Enamelled copper wire, 0.8 mm thick, is braked on its way to a winding head. It lies one and a quarter turns round this wheel, which sits on the shaft of an electric brake.

- Datum: the plane in which the wire runs.
- Brake shaft: 8 mm across, plain, ending 17 mm in front of the datum. The brake's mounting plate is 13 mm behind it.
- The brake gives 1 N m; the wire must be held with up to 38 N.
- Upstream, the wire is held back with only about 5 N, and it must not slip on the wheel.
- Wire speed: up to 6 m/s, starting and stopping every second or two.
- The enamel must not be scratched.
- Two a machine, 80 a year.

Torque limits the size: 1 N m at 38 N allows a wire radius of 26.3 mm. The groove is turned to 48 mm and lined with 1 mm of rubber, so the wire's centre runs at 25.4 mm and the brake can hold 39 N.

The rubber also provides the grip. With an assumed friction of 0.3 over 7.85 rad, the pull can rise e^2.36 = 10.5 times, so 38 N needs 3.6 N upstream. It is soft on the enamel too.

The groove's floor is 4 mm wide before lining, for two strands side by side, and its flanks open to a 58 mm rim. Aluminium keeps the inertia low for the constant starts, and hard anodising protects the rim.

A 22 mm hub reaches forward to the shaft's end and takes an M4 set screw, where a key can get at it.

The model, in FreeCAD:

```python
"""Brake wheel. The wire lies a turn and a quarter round the groove, which is lined with rubber."""

import FreeCAD as App
import Part
from FreeCAD import Vector

WHEEL_LINING = 1
WHEEL_D = 58
WHEEL_ROOT = 50
Y, Z = Vector(0, 1, 0), Vector(0, 0, 1)
ORIGIN = Vector(0, 0, 0)


def turned(corners):
    """A section through corners (diameter, z), revolved about z."""
    points = [Vector(d / 2, 0, z) for d, z in corners]
    return Part.Face(Part.makePolygon(points + points[:1])).revolve(ORIGIN, Z, 360)


root = WHEEL_ROOT - 2 * WHEEL_LINING
wheel = turned([(8, -6), (WHEEL_D, -6), (WHEEL_D, -4.5), (root, -2), (root, 2), (WHEEL_D, 4.5), (WHEEL_D, 7), (WHEEL_D - 2, 8), (22, 8), (22, 17), (8, 17)])
wheel = wheel.cut(Part.makeCylinder(4 / 2, 12, Vector(0, 0, 12.5), Y))  # M4

result = wheel
Part.show(result)
```
